Users bolt equipment plates to the deck of a tracked robot, and want to shift them lengthwise. Design the rail that holds them; 40 are needed a year. Datum: the middle of the rail's line on the deck.
- M5 threads in the deck lie on that line at ±100 and ±300 mm. The screws have button heads of 9.5 × 2.75 mm.
- Plates are held by slide-in M6 nuts for an 8 mm slot: neck 7.8 mm wide, body 13.5 mm wide, reaching 6.4 mm below the slot's lips.
- End caps have two 4.8 mm pegs, 8 mm long, 15 mm to either side and 8 mm above the deck.
- The deck leaves 680 mm of length.
- The rail carries 392 N downwards, outdoors.

A T-slot along the whole top lets the plates shift, and an extruded profile in 6063-T6 gives that section without milling. The rail is sawn to 678 mm, drilled and anodised against weather.

The profile is 40 × 16 mm. Its slot is 8.2 mm wide between 4.5 mm lips, and opens to 20 mm below them for the nut. The floor under it is 3.8 mm thick and takes the deck screws, so nothing stands above the rail's top.

The 9.5 mm screw heads can't pass the slot, so 10 mm holes through the lips let them in over each 5.5 mm screw hole. Once fitted, the heads stop the nuts from sliding past; nuts must go in first. Two 5 mm bores along the profile receive the caps' pegs.

The part in build123d (millimetres):

```python
"""Rail."""

import math
from build123d import *

CLEAR = {3: 3.4, 4: 4.5, 5: 5.5, 6: 6.6, 8: 9, 10: 11, 12: 13}  # ISO 273 clearance holes


def sin(angle):
    return math.sin(math.radians(angle))


def tan(angle):
    return math.tan(math.radians(angle))


def pairs(*points):
    """Each place with its twin across the centre line."""
    return [(side * x, y) for x, y in points for side in (1, -1)]


RAIL_W = 40
RAIL_H = 16
RAIL_L = 678
RAIL_SCREW_Y = (-300, -100, 100, 300)
RAIL_SLOT = 8.2
RAIL_LIP = 4.5
RAIL_DEEP = 12.2
RAIL_PORT = 5
RAIL_PORT_X = 15


def outline(corners):
    """A face through corners (u, v); a third number rounds that corner or, if negative, chamfers it."""
    spots, edges, ends = [Vector(*c[:2]) for c in corners], [], []
    for i, corner in enumerate(corners):
        here, size = spots[i], corner[2] if len(corner) > 2 else 0
        back, ahead = (spots[i - 1] - here).normalized(), (spots[(i + 1) % len(spots)] - here).normalized()
        half = back.get_angle(ahead) / 2
        reach = size / tan(half) if size > 0 else -size
        ends.append((here + back * reach, here + ahead * reach))
        if size > 0:
            edges.append(Edge.make_three_point_arc(ends[-1][0], here + (back + ahead).normalized() * (size / sin(half) - size), ends[-1][1]))
        elif size < 0:
            edges.append(Edge.make_line(*ends[-1]))
    edges += [Edge.make_line(a[1], b[0]) for a, b in zip(ends, ends[1:] + ends[:1]) if (a[1] - b[0]).length > 1e-6]
    face = Face(Wire(edges))
    return face if face.normal_at().Z > 0 else -face


def drill(plane, spots, d, depth):
    """Holes from a plane down into the piece."""
    with BuildSketch(plane) as holes:
        with Locations(*spots):
            Circle(d / 2)
    extrude(holes.sketch, amount=depth, dir=-plane.z_dir, mode=Mode.SUBTRACT)


def level(z):
    return Plane.XY.offset(z)


RAIL_HALF = [(6, RAIL_H - RAIL_DEEP, 0.5), (10, 8, 0.5), (10, RAIL_H - RAIL_LIP, 0.5), (RAIL_SLOT / 2, RAIL_H - RAIL_LIP, 0.5), (RAIL_SLOT / 2, RAIL_H, 0.5), (RAIL_W / 2, RAIL_H, 1.5), (RAIL_W / 2, 0, 1.5)]
RAIL_ACCESS = 10  # lets the screw's head through the lips

with BuildPart() as rail:
    with BuildSketch(Plane.XZ):
        add(outline(RAIL_HALF + [(-x, z, r) for x, z, r in RAIL_HALF[::-1]]))
        with Locations(*pairs((RAIL_PORT_X, RAIL_H / 2))):
            Circle(RAIL_PORT / 2, mode=Mode.SUBTRACT)
    extrude(amount=RAIL_L / 2, both=True)
    drill(level(RAIL_H), [(0, y) for y in RAIL_SCREW_Y], RAIL_ACCESS, RAIL_LIP + 1)
    drill(level(RAIL_H), [(0, y) for y in RAIL_SCREW_Y], CLEAR[5], RAIL_H)

result = rail.part
```
